The white housing at the front of a pet robot's head holds a camera and the lights round its lens. The datum is the lens axis at the housing's front. The camera's board, 33 mm wide and 13 mm high, lies 20 mm behind the front, with screw holes 14 mm to each side. A light ring 16 mm across and two lamps of 1.6 mm, at 7.3 mm to each side and 7.1 mm up, must show flush at the front, within a black face 1 mm thick. The ring's flange bears 2.4 mm behind the front and is 18.9 mm wide. The head has a notch of 11.4 mm radius below the axis, and a floor 10.4 mm below it. On this floor, from 12.3 to 16.5 mm to each side, ribs 3 mm high leave a slot from 18.3 to 20.1 mm behind the front. A tray closes down from above to 6.9 mm over the axis, with an opening 22.9 mm wide round the housing. Assembly is from above. 2,000 a year.

Head and tray leave a U-shaped opening, so the housing is a U too: 11.1 mm in radius below the lens, with a flat top 11 mm above it. It widens slightly toward the rear for draft and still clears the tray's opening. White ABS moulds cleanly at a 1.5 mm wall; the flat top is thicker, 2.2 mm, which ABS takes too.

It needs no screws to the head. At the rear an ear 1.6 mm thick reaches 16.5 mm to each side. It drops into slots in the head, stands on the floor, and is exactly as high as the room under the tray, which holds it down.

The front has a recess 1 mm deep for the black face. Behind it a partition of 1.4 mm has openings for ring and lamps, each 0.2 mm larger than what shows through, and the light ring's flange bears on its back. Two bosses with 1.8 mm pilots take the camera's thread-forming screws. Light ring and camera go in from the rear, where the mould parts.

The part in build123d (millimetres):

```python
"""Camera housing. z = 0 is its front."""

import math
from build123d import *

LEFT, RIGHT = 1, -1
SIDES = (LEFT, RIGHT)
UP = (Align.CENTER, Align.CENTER, Align.MIN)
DOWN = (Align.CENTER, Align.CENTER, Align.MAX)


def tan(degrees):
    return math.tan(math.radians(degrees))


WALL = 2
SMALL_PILOT, SMALL_BOSS_D = 1.8, 4.6  # for 2.2 thread-forming screws
CEILING_Z = 160
HEAD_H = 18
TRAY_EDGE = 3.3
TRAY_Z = CEILING_Z + HEAD_H + TRAY_EDGE
LENS_Z = 172.4
HOUSING_R, HOUSING_TOP, HOUSING_L, HOUSING_WALL = 11.1, 11, 20, 1.5
FACE_TOP = 9.1
FACE_T = 1
FRONT_DEPTH = 2.4
LIGHT_D = 16
LAMP_D = 1.6
LAMPS = [(side * 7.3, 7.1) for side in SIDES]
CAMERA_SCREW_X = 14
EAR_X = 16.5
EAR_T = 1.6


def bosses(places, diameter, top, height, way=1):
    """Round bosses whose free ends lie at top, and which widen toward their roots; way -1 hangs them."""
    with BuildPart() as part:
        with Locations(*[Plane((x, y, top), z_dir=(0, 0, -way)) for x, y in places]):
            Cone(diameter / 2, diameter / 2 + height * tan(0.6), height, align=UP)
    return part.part


def pilots(places, diameter, mouth, depth, way=1):
    """Cored holes that narrow from their mouths; way -1 opens them downward."""
    with BuildPart() as holes:
        with Locations(*[Plane((x, y, mouth), z_dir=(0, 0, -way)) for x, y in places]):
            Cone(diameter / 2, diameter / 2 - depth * tan(0.6), depth, align=UP)
    return holes.part


def ribs(spans, top, height, way=1):
    """Ribs (x0, x1, y0, y1) whose free edges lie at top, and which widen toward their roots; way -1 hangs them."""
    with BuildPart() as part:
        for x0, x1, y0, y1 in spans:
            with BuildSketch(Plane.XY.offset(top)):
                with Locations(((x0 + x1) / 2, (y0 + y1) / 2)):
                    Rectangle(abs(x1 - x0), abs(y1 - y0))
            extrude(amount=height, dir=(0, 0, -way), taper=-0.6)
    return part.part


def u_outline(radius, top, corner=0.5, plane=Plane.XY):
    """The camera's U: round below the lens, square above."""
    with BuildSketch(plane) as sketch:
        with BuildLine():
            ThreePointArc((-radius, 0), (0, -radius), (radius, 0))
            FilletPolyline((radius, 0), (radius, top), (-radius, top), (-radius, 0), radius=corner)
        make_face()
    return sketch.sketch


FACE_R = HOUSING_R - HOUSING_WALL
ROOM_TOP = FACE_TOP - 0.3

with BuildPart() as housing:
    extrude(u_outline(HOUSING_R, HOUSING_TOP, 1.2), amount=-HOUSING_L, taper=-0.55)
    fillet(housing.edges().group_by(Axis.Z)[-1], 0.5)
    # Ears, which take the camera's screws and drop into the head's slots
    floor, roof = CEILING_Z + WALL - LENS_Z, TRAY_Z - WALL - LENS_Z
    with Locations((0, (floor + roof) / 2, -HOUSING_L)):
        Box(2 * EAR_X, roof - floor, EAR_T, align=UP)
    screws = [(side * CAMERA_SCREW_X, 0) for side in SIDES]
    add(bosses(screws, SMALL_BOSS_D, 7.5 - HOUSING_L, 7))
    add(ribs([(side * (HOUSING_R - 0.5), side * CAMERA_SCREW_X, -1.5, 1.5) for side in SIDES], 7 - HOUSING_L, 6.5))
    add(pilots(screws, SMALL_PILOT, -HOUSING_L, 6.3, way=-1), mode=Mode.SUBTRACT)
    extrude(u_outline(FACE_R, FACE_TOP), amount=-FACE_T, mode=Mode.SUBTRACT)
    extrude(u_outline(FACE_R, ROOM_TOP, plane=Plane.XY.offset(-FRONT_DEPTH)), amount=-HOUSING_L, taper=-0.55, mode=Mode.SUBTRACT)
    Hole(LIGHT_D / 2 + 0.1)
    with Locations(*LAMPS):
        Cylinder(LAMP_D / 2 + 0.1, FRONT_DEPTH, align=DOWN, mode=Mode.SUBTRACT)

result = housing.part
```
